- Fixed drum of a remote camera head. It holds the pan motor and reducer, and everything below hangs from it.
- Datum: underside of the mounting plate, on the pan axis; z up, mm.
- Plate: four M6 on a 130 circle, at 45° to x and y.
- Reducer, from below: pilot 74 × 25.5, flange 95 seated at z −72, twelve M3 on an 84 circle. Peak torque: 82 N m.
- Stator: 60 diameter, z −34 to −24, bonded; its 56.4 windings reach 4.5 further each way.
- Encoder ring: 62 diameter, above the stator. Read head: two M3 at x −39, y ±7, on a floor at z −22.
- Cover sleeve, 150/144, from z −54 up: eight M4 at z −42, 9° either side of x and y.
- Turning yoke: top at z −110.
- Connector box at −31°: two M4 at z −98, 34 apart; a 5 mm lead must reach the top.
- 12 a year.

Motor, reducer and encoder share one axis, so a body turned and bored from both ends suits them. It is 6061, anodised.

From below, a 74 mm bore centres the reducer. At peak torque each of its twelve screws sees 82 / (0.042 × 12) = 163 N. From above, a 60.05 mm bore takes the stator, and a step to 58.4 mm at z −34 sets its height while clearing the windings. Over it the drum opens to 116 mm for the encoder.

That leaves a 14 mm wall at the top, with the M6 threads in its middle. The outside steps down to 143.9 mm so that the sleeve slips over and finishes flush at 150.

Below the reducer's seat a 7 mm skirt runs down to z −108, 2 mm above the yoke, and shields the gap. The lead enters through a 14 mm hole in the skirt and climbs through a 10 mm hole just outside the reducer's flange.

The model, in CadQuery:

```python
"""Pan housing."""

import math
import cadquery as cq

PITCH = {3: 0.5, 4: 0.7, 5: 0.8, 6: 1, 8: 1.25, 10: 1.5, 12: 1.75, 16: 2, 20: 2.5, 24: 3}
PAN_D = 150
PAN_SEAM = -54
PAN_SKIRT = -108
REDUCER_SEAT = -72
STATOR_Z = (-34, -24)
PAN_CAVITY = -22
PAN_SOCKET_ANGLE, PAN_CABLE_R = -31, 53
PAN_CABLE_Z = PAN_SKIRT + 22


def holes(d, depth, places):
    """Holes that sink from each place."""
    return places.circle(d / 2).extrude(-depth)


def threads(d, length, grip, places):
    """Tapped holes, and the core hole that runs on under the thread."""
    depth = math.ceil(length - grip + 1.5 * PITCH[d])
    core = holes(round(d - PITCH[d] + 0.01, 1), depth + math.ceil(2.5 * PITCH[d]), places)
    return holes(d, depth, places).union(core)


def turned(tool, angle):
    return tool.rotate((0, 0, 0), (0, 0, 1), angle)


# The half section, with its outer corners chamfered by edge
edge = 0.3
outer, neck = PAN_D / 2, (PAN_D - 6.1) / 2
skirt, seat, bore, stator, cavity = (PAN_D - 14) / 2, 74 / 2, 58.4 / 2, 60.05 / 2, 116 / 2
ledge = REDUCER_SEAT + 27

housing = (
    cq.Workplane("XZ")
    .polyline([
        (outer - edge, PAN_SKIRT), (outer, PAN_SKIRT + edge),
        (outer, PAN_SEAM - edge), (outer - edge, PAN_SEAM),
        (neck, PAN_SEAM),
        (neck, -edge), (neck - edge, 0),
        (cavity + edge, 0), (cavity, -edge),
        (cavity, PAN_CAVITY),
        (stator + edge, PAN_CAVITY), (stator, PAN_CAVITY - edge),
        (stator, STATOR_Z[0]),
        (bore + edge, STATOR_Z[0]), (bore, STATOR_Z[0] - edge),
        (bore, ledge + edge), (bore + edge, ledge),
        (seat, ledge),
        (seat, REDUCER_SEAT + edge), (seat + edge, REDUCER_SEAT),
        (skirt, REDUCER_SEAT),
        (skirt, PAN_SKIRT + edge), (skirt + edge, PAN_SKIRT),
    ])
    .close()
    .revolve(360, (0, 0), (0, 1))
)

# Head screws, M6x25
housing = housing.cut(threads(6, 25, 12, cq.Workplane("XY").polarArray(65, 45, 360, 4)))

# Sleeve screws, M4x10
sleeve_thread = threads(4, 10, 3, cq.Workplane("YZ", origin=(PAN_D / 2 - 3, 0, PAN_SEAM + 12)))
for k in range(4):
    for a in (-9, 9):
        housing = housing.cut(turned(sleeve_thread, 90 * k + a))

# Reducer screws, M3x16, from below
reducer_places = cq.Workplane("YX", origin=(0, 0, REDUCER_SEAT)).polarArray(42, 0, 360, 12)
housing = housing.cut(threads(3, 16, 8, reducer_places))

# Read head screws, M3x12
read_head_places = cq.Workplane("XY", origin=(0, 0, PAN_CAVITY)).pushPoints([(-39, -7), (-39, 7)])
housing = housing.cut(threads(3, 12, 7, read_head_places))

# Socket box screws
socket_places = cq.Workplane("YZ", origin=(PAN_D / 2 + 25.5, 0, PAN_SKIRT + 10)).pushPoints([(-17, 0), (17, 0)])
housing = housing.cut(turned(holes(4, 38, socket_places), PAN_SOCKET_ANGLE))

# Cable way, down through the housing and out through the skirt
cable_down = holes(10, PAN_CAVITY - REDUCER_SEAT, cq.Workplane("XY", origin=(PAN_CABLE_R, 0, PAN_CAVITY)))
cable_out = holes(14, 10, cq.Workplane("YZ", origin=(PAN_D / 2, 0, PAN_CABLE_Z)))
housing = housing.cut(turned(cable_down, PAN_SOCKET_ANGLE)).cut(turned(cable_out, PAN_SOCKET_ANGLE))

result = housing
```
